A moving gantry's energy chain needs a floor to lie on, beside the base of a small mill. Datum: the middle of the base's side beam, its outer face, and the chain's underside.

- Beam: M4 threads 36 mm below the datum, at -220, 26 and 272 mm along. Its face reaches 76 mm down. At each end, from 315 mm either way, a post stands 17 mm proud of it.
- Chain: 46 mm wide, centred 28 mm out. Its fixed end takes M3 screws at 30 mm along, 18 and 38 mm out; its loop reaches -252 mm.
- Cord grip: M3 screws at 154 and 166 mm, 53 mm out.
- Connector box: stands 19 to 85 mm out, from 279 mm on, with M3 threads at 294 mm, 37 and 67 mm out. It must be earthed through the base.
- Sensor distributor, underneath: M3 screws at 51 and 129 mm, 67 mm out.
- Two 5 mm cables pass down near 232 mm, 67 mm out.
- These weigh 20 N in all. Chips and spray. 200 a year.

Two flat faces at a right angle do the job: a floor for the chain and a leg on the beam. I laser-cut and bend them from one sheet.

The threads set the thickness. In 3 mm sheet an M3 screw has six turns, so chain, cord grip and distributor need no nuts. Strength would allow less: 20 N at 45 mm, carried by only 60 mm of the length, gives 900 / 90 = 10 MPa.

The floor runs from -260 to 312 mm, so the chain's loop stays over it with 8 mm to spare, and it reaches 85 mm out, as far as the box. At 312 mm it stops 3 mm short of the post. The leg is 48 mm high and ends 12 mm below its screws, which gives them a lever against tipping. A 22 mm hole takes a grommet for the cables.

Galvanised steel needs no paint, so the screws earth the box through the tray.

CAD program (FreeCAD, mm):

```python
"""Y chain tray. The origin is where its floor's top meets the far side beam."""

import math

import FreeCAD as App
import Part
from FreeCAD import Vector

PY = Vector(0, 1, 0)
DOWN = Vector(0, 0, -1)
SIDES = (-1, 1)
CLEARANCE = {3: 3.4, 4: 4.5, 5: 5.5, 6: 6.6, 8: 9}
CART_TOP = 830
FOOT_H = 55
BASE_W = 440
BASE_Z = CART_TOP + FOOT_H
POST = 50
POST_Y = (BASE_W - POST) / 2
BEAM_T = 16
BEAM_PORTS = (40, 65)
LINK = 30
LINK_SCREW = 10
TRAY_SHEET = 3
GROMMET_D = 22
Y_TRAY_TOP, Y_TRAY_X, Y_TRAY_OUT, Y_TRAY_LEG, Y_TRAY_SCREWS, Y_TRAY_HOLE = 961, (-260, 312), 288, 48, (-220, 26, 272), (232, 270)
Y_CHAIN_Y = 231
Y_CHAIN_ENDS = (45, 238)
CORD_GRIP_X = 160
CORD_GRIP_SCREWS = ((-6, 25), (6, 25))
PANEL_SCREWS = ((294, 240), (294, 270))
DISTRIBUTOR_AT = (90, 270)
DISTRIBUTOR_SCREWS = (-39, 39)


def bore_out(part, points, way, d, depth):
    """Takes a cylinder out of the part at each point."""
    return part.cut([Part.makeCylinder(d / 2, depth, Vector(*p), way) for p in points])


def tapped(part, points, way, m, reach):
    """A through thread for a screw that enters by `reach`."""
    return bore_out(part, points, way, m, reach)


def bent_sheet(xs, out, t, bend, height):
    """A floor that reaches `out`, with a flange bent down along its near edge; `height` is over all."""

    def at(y, z):
        return Vector(xs[0], y, z)

    def arc(start, r, end):
        middle = at(bend - r * math.sqrt(0.5), -bend + r * math.sqrt(0.5))
        return Part.Arc(start, middle, end).toShape()

    floor = Part.makePolygon([at(bend, 0), at(out, 0), at(out, -t), at(bend, -t)])
    leg = Part.makePolygon([at(t, -bend), at(t, -height), at(0, -height), at(0, -bend)])
    inner = arc(at(bend, -t), bend - t, at(t, -bend))
    outer = arc(at(0, -bend), bend, at(bend, 0))
    profile = Part.Wire(floor.Edges + [inner] + leg.Edges + [outer])
    return Part.Face(profile).extrude(Vector(xs[1] - xs[0], 0, 0))


BEND = 2 * TRAY_SHEET
BEAM_OUT = POST_Y + BEAM_T / 2

tray = bent_sheet(Y_TRAY_X, Y_TRAY_OUT - BEAM_OUT, TRAY_SHEET, BEND, Y_TRAY_LEG)
tray = bore_out(tray, [(x, 0, BASE_Z + BEAM_PORTS[0] - Y_TRAY_TOP) for x in Y_TRAY_SCREWS], PY, CLEARANCE[4], TRAY_SHEET)
tray = bore_out(tray, [(x, y - BEAM_OUT, 0) for x, y in PANEL_SCREWS], DOWN, CLEARANCE[3], TRAY_SHEET)
tray = bore_out(tray, [(Y_TRAY_HOLE[0], Y_TRAY_HOLE[1] - BEAM_OUT, 0)], DOWN, GROMMET_D, TRAY_SHEET)
tray = tapped(tray, [(CORD_GRIP_X + x, Y_CHAIN_Y - BEAM_OUT + y, 0) for x, y in CORD_GRIP_SCREWS], DOWN, 3, TRAY_SHEET)
tray = tapped(tray, [(DISTRIBUTOR_AT[0] + x, DISTRIBUTOR_AT[1] - BEAM_OUT, 0) for x in DISTRIBUTOR_SCREWS], DOWN, 3, TRAY_SHEET)
tray = tapped(tray, [(Y_CHAIN_ENDS[0] - LINK / 2, Y_CHAIN_Y - BEAM_OUT + s * LINK_SCREW, 0) for s in SIDES], DOWN, 3, TRAY_SHEET)

result = tray
Part.show(result)
```
